A servo's last pinion turns freely on a fixed 2 mm steel pin and passes 0.49 N·m from a wheel to the output gear. Measured from its wheel end, the wheel is 2 mm thick with a 5.5 mm bore and must be fixed to it. The output gear's teeth lie from 2.8 to 8.0 mm on an axis 11 mm away: 33 teeth of module 0.5, 20° pressure angle, shifted by -0.3, loaded with 178 N at stall. A boss at -0.1 mm and another gear's end at 8.2 mm close the space. The works cannot grind a bore this small. It runs in grease at up to 200 rpm, and 40,000 are wanted a year.

At 11 mm centres, module 0.5 leaves 11 teeth. They are shifted by +0.3 against undercut and measure 6.8 mm over the tips. With 178 N on so small a gear, the material is 42CrMo4, turned, hobbed and hardened.

It is 8.1 mm long, 0.1 mm short of each neighbour. The teeth run on from 2 mm, so they cover the output gear's whole face.

The first 2 mm carry the wheel. There the teeth are ground down to a stub of 5.54 mm, which presses into the 5.5 mm bore, and the remaining teeth form a shoulder for the wheel to sit against.

The bore is 2.03 mm, for 0.03 mm of play on the pin. It is reamed while soft and lapped back to size after hardening, since grinding is not possible. That is bench work on every pinion. Between bore and tooth roots 1.26 mm of steel remains.

The part in FreeCAD (millimetres):

```python
"""Third pinion."""

import math
import FreeCAD as App
import Part
from FreeCAD import Vector

EDGE = 0.2
MODULES = (0.3, 0.3, 0.3, 0.5)  # from the motor to the output
PINION_TEETH = (9, 11, 13, 11)
PRESSURE_ANGLE = 20
SHIFT = 0.3  # + on pinions, - on wheels
WHEEL_W, PINION_L = (1, 1.6, 2, 5.2), (2.4, 3.9, 6.1, 8.1)
BELL_WEB = 2
WHEEL_BORES, STUB_PRESS = (3.3, 4, 5.5), 0.04  # the pinions' teeth are ground down to stubs, and pressed in
STUB_L = (WHEEL_W[0], BELL_WEB, WHEEL_W[2])
PIN_BORE = 2.03


def polar(radius, degrees):
    return Vector(radius * math.cos(math.radians(degrees)), radius * math.sin(math.radians(degrees)), 0)


def tip_d(module, teeth, shift):
    return module * (teeth + 2 + 2 * shift)


def toothed(module, teeth, shift, backlash=0):
    """An involute spur gear's outline, with a tooth on +x."""
    # One arc for each flank, and no fillet at its root
    alpha, pitch, pitch_r = math.radians(PRESSURE_ANGLE), 360 / teeth, module * teeth / 2
    base_r, root_r, tip_r = pitch_r * math.cos(alpha), pitch_r + module * (shift - 1.25), tip_d(module, teeth, shift) / 2
    foot_r = max(root_r, base_r)
    half = (module * (math.pi / 2 + 2 * shift * math.tan(alpha)) - backlash) / (2 * pitch_r) + math.tan(alpha) - alpha
    rolls = [(r, math.acos(base_r / r)) for r in (foot_r, (foot_r + tip_r) / 2, tip_r)]
    points = [(r, math.degrees(half - math.tan(roll) + roll)) for r, roll in rolls]
    foot, tip = points[0][1], points[-1][1]
    tooth = []
    if foot_r > root_r:
        tooth.append(Part.LineSegment(polar(root_r, -foot), polar(foot_r, -foot)))
    tooth.append(Part.Arc(*[polar(r, -angle) for r, angle in points]))
    tooth.append(Part.Arc(polar(tip_r, -tip), polar(tip_r, 0), polar(tip_r, tip)))
    tooth.append(Part.Arc(*[polar(r, angle) for r, angle in points[::-1]]))
    if foot_r > root_r:
        tooth.append(Part.LineSegment(polar(foot_r, foot), polar(root_r, foot)))
    tooth.append(Part.Arc(polar(root_r, foot), polar(root_r, pitch / 2), polar(root_r, pitch - foot)))
    edges = [curve.toShape().rotated(Vector(0, 0, 0), Vector(0, 0, 1), k * pitch) for k in range(teeth) for curve in tooth]
    return Part.Face(Part.Wire(edges))


def pinion_outline(mesh):
    return toothed(MODULES[mesh], PINION_TEETH[mesh], SHIFT)


mesh = 3

stub_r, stub_l = (WHEEL_BORES[mesh - 1] + STUB_PRESS) / 2, STUB_L[mesh - 1]
tip_r = tip_d(MODULES[mesh], PINION_TEETH[mesh], SHIFT) / 2
gear = pinion_outline(mesh).extrude(Vector(0, 0, PINION_L[mesh]))

# The profile is on -x, so that the seam falls in a gap between two teeth
profile = [(stub_r - EDGE / 2, 0), (tip_r + EDGE, 0), (tip_r + EDGE, stub_l), (stub_r, stub_l), (stub_r, EDGE)]
profile.append(profile[0])
ground = Part.Face(Part.makePolygon([Vector(-r, 0, z) for r, z in profile]))
gear = gear.cut(ground.revolve(Vector(0, 0, 0), Vector(0, 0, 1), 360))
gear = gear.cut(Part.makeCylinder(PIN_BORE / 2, PINION_L[mesh]))

result = gear
Part.show(result)
```
